- Panel at a spacecraft's rim where technicians reach a fill valve, a gas valve and an arming connector from outside.
- Datum: on the mounting plane, midway between two M5 deck threads at x = ±42 mm; x runs along the rim, y up. The panel's outer face is 19 mm inboard of the threads. The foot stands on a 14 mm insulating washer, 2 mm thick, at each thread, so the mounting plane is 2 mm above the deck.
- Fill valve at (22, 28), gas valve at (12, 82). Each sits in two insulating bushes, one from each side, with 15 mm spigots 1.3 mm long and 22 mm flanges.
- Arming connector at (−24, 45), with an M14 thread and a nut behind.
- Worst load: a 50 N pull by hand on the upper valve.
- One a year.

All three fittings face outward and the deck threads lie in front of them, so a single L does the job: an upright panel with its foot bent outward, where a key reaches the screws.

It is laser-cut from 3 mm aluminium 5052, which bends without cracking at a 3 mm inside radius. Two 1.3 mm spigots fit in that thickness without meeting. The 50 N pull at 82 mm gives 4.1 N m at the bend; over a section 110 × 3 mm that is 25 MPa, far below yield.

The panel is 110 mm wide up to 50 mm, where two fittings sit side by side, and then tapers to 24 mm at a height of 135, since only the gas valve is up there. The valve holes are 15.2 mm, the connector's 14.5, and the foot's two 5.5.

The part in build123d (millimetres):

```python
"""Service bracket. x runs along the rim, y up and z outward; the origin is on the mounting plane at the panel's back, 22 mm inboard of the brief's datum."""

import math
from collections import namedtuple
from build123d import *

DECK_T = 20
FACE_T = 10
FACE_Z = 148
DECK_Z = FACE_Z + FACE_T
TOP = DECK_Z + DECK_T
ISOLATOR_T = 2
FOOT_Z = TOP + ISOLATOR_T
LINE_Z = 208
SERVICE_T = 3
SERVICE_HOLE_D = 15.2
FILL_AT, GAS_AT, ARMING_AT = (22, LINE_Z), (12, 262), (-24, 225)
Metric = namedtuple("Metric", "pitch clear cap key button dome flats nut")
M = {
    3: Metric(0.5, 3.4, 5.5, 2.5, 5.7, 1.65, 5.5, 2.4),
    4: Metric(0.7, 4.5, 7, 3, 7.6, 2.2, 7, 3.2),
    5: Metric(0.8, 5.5, 8.5, 4, 9.5, 2.75, 8, 4.7),
    6: Metric(1, 6.6, 10, 5, 10.5, 3.3, 10, 5.2),
    8: Metric(1.25, 9, 13, 6, 14, 4.4, 13, 6.8),
    10: Metric(1.5, 11, 16, 8, 17.5, 5.5, 16, 8.4),
    16: Metric(2, 17.5, 24, 14, 28, 8.8, 24, 14.8),
}
UNDER = (Align.CENTER, Align.CENTER, Align.MAX)
SIDES = (-1, 1)


def drill(places, d, depth):
    """Holes that go in along each place's -z."""
    with Locations(*places):
        Cylinder(d / 2, depth, align=UNDER, mode=Mode.SUBTRACT)


def outline(points, radius=0):
    with BuildSketch() as shape:
        Polygon(*points, align=None)
        if radius:
            fillet(shape.vertices(), radius)
    face = shape.face()
    return face if face.normal_at().Z > 0 else -face


def beyond(edge, angle, radius, t):
    """Where a sheet goes on after a bend. An edge has x along it, y out of the sheet, and the metal from z = 0 to t."""
    axis = t + radius if angle > 0 else -radius
    return edge * Pos(0, 0, axis) * Rot(angle, 0, 0) * Pos(0, 0, -axis)


def fold(edge, width, angle, radius, t):
    """Adds a bend at an edge, upward if the angle is positive, and gives the frame of the flange."""
    section = edge * Plane.XZ.location * Pos(0, t / 2) * Face.make_rect(width, t)
    axis = Axis((0, 0, t + radius if angle > 0 else -radius), (math.copysign(1, angle), 0, 0)).located(edge)
    revolve(section, axis, abs(angle))
    return beyond(edge, angle, radius, t)


def flange(frame, points, t):
    extrude(frame * outline(points), t)


def strip(width, length):
    return (-width / 2, 0), (width / 2, 0), (width / 2, length), (-width / 2, length)


SERVICE_FOOT_EDGE = Pos(0, 2 * SERVICE_T) * Rot(0, 0, 180)
SERVICE_FEET = [beyond(SERVICE_FOOT_EDGE, 90, SERVICE_T, SERVICE_T) * Pos(s * 42, 16, SERVICE_T) for s in SIDES]
SERVICE_PORTS = [Pos(aside, z - FOOT_Z, SERVICE_T) for aside, z in (FILL_AT, GAS_AT)]
ARMING = Pos(ARMING_AT[0], ARMING_AT[1] - FOOT_Z, SERVICE_T)

t, bend = SERVICE_T, SERVICE_FOOT_EDGE.position.Y
with BuildPart() as bracket:
    flange(Pos(), [(-55, bend), (55, bend), (55, 50), (12, 135), (-12, 135), (-55, 50)], t)
    flange(fold(SERVICE_FOOT_EDGE, 110, 90, t, t), strip(110, 26), t)
    drill(SERVICE_PORTS, SERVICE_HOLE_D, t)
    drill([ARMING], 14.5, t)
    drill(SERVICE_FEET, M[5].clear, t)

result = bracket.part
```
